The floor of a sealed radio pod that stands on four rods above an outdoor rover. Positions are x, y in mm from the pod's middle.

- Rods, M8, each clamped by nuts: (-14, ±136), (-10, 0), (25, 0).
- Pod wall above: 82 x 304 outside, 20 mm corners, with a foam seal in a 7 mm rim. M4 screws come from below at (±31, ±45), (±31, ±105) and (0, ±142).
- Conduit gland M25: (16, -127). Breather drain M12: (12, 127).
- Two radios, M3 screws from below: (0, 64) and (0, 104); (0, -50) and (0, -90). They give off up to 4.5 W together.
- Load: 2 kg at 3 g, so 60 N, 106 mm above the floor, in any direction.
- Rain, sun; black. 40 a year.

The whole pod stands on this piece, and the rods' nuts pass the whole load into it. A knock across the pod gives 60 x 0.106 = 6.4 N m, and the middle rods, only 35 apart, can see up to 6.4 / 0.035 = 180 N each. A flat plate of 5052-H32, 4 mm thick, is eight times as stiff as 2 mm at those nuts and stays flat under the foam seal. Aluminium also spreads the radios' 4.5 W, which a plastic floor would keep in.

With no bends it is a single laser cut, then black powder coat. The outline is the wall's own, 82 x 304 with 20 mm corners, so no ledge holds water against the joint.

Holes follow the neighbours: 4.5 for M4, 3.4 for M3, 25.3 and 12.3 for gland and drain. The rod holes are 8.5, close enough to place the pod, with half a millimetre for four rods that never stand quite parallel.

The part in build123d (millimetres):

```python
"""Pod floor."""

from build123d import *

POST_X = -7
POST_Y = 136
ROD_X = (-3, 32)
POSTS = [(POST_X, -POST_Y), (POST_X, POST_Y)]
RODS = POSTS + [(x, 0) for x in ROD_X]
POD_X = 7
POD_L = 82
POD_W = 304
POD_CORNER = 20
POD_FLOOR = 4
BOSS_IN = 10
SIDE_BOSSES = [(a * (POD_L / 2 - BOSS_IN), y) for a in (-1, 1) for y in (-105, -45, 45, 105)]
POD_BOSSES = SIDE_BOSSES + [(0, b * (POD_W / 2 - BOSS_IN)) for b in (-1, 1)]
RADIO_Y = 84
VIDEO_Y = -70
RADIO_PITCH = 40
POD_DRAIN_AT = (12, 127)
CONDUIT_AT = (23, -127)
ENTRY_D = 25
CLEAR = {2.5: 2.9, 3: 3.4, 4: 4.5, 5: 5.5, 6: 6.6, 8: 9}
PANEL_PLAY = 0.3
RADIO_SCREWS = [(0, y + s * RADIO_PITCH / 2) for y in (RADIO_Y, VIDEO_Y) for s in (-1, 1)]


def pod_outline(inset):
    with BuildSketch(mode=Mode.PRIVATE) as outline:
        RectangleRounded(POD_L - 2 * inset, POD_W - 2 * inset, POD_CORNER - inset)
    return outline.sketch


thickness = POD_FLOOR
eave = 0
holes = [(8.5, [(x - POD_X, y) for x, y in RODS]), (ENTRY_D + PANEL_PLAY, [(CONDUIT_AT[0] - POD_X, CONDUIT_AT[1])]), (CLEAR[3], RADIO_SCREWS), (12 + PANEL_PLAY, [POD_DRAIN_AT])]

with BuildPart() as plate:
    with BuildSketch():
        add(pod_outline(-eave))
        for d, places in ((CLEAR[4], POD_BOSSES), *holes):
            with Locations(*places):
                Circle(d / 2, mode=Mode.SUBTRACT)
    extrude(amount=thickness)

result = plate.part
```
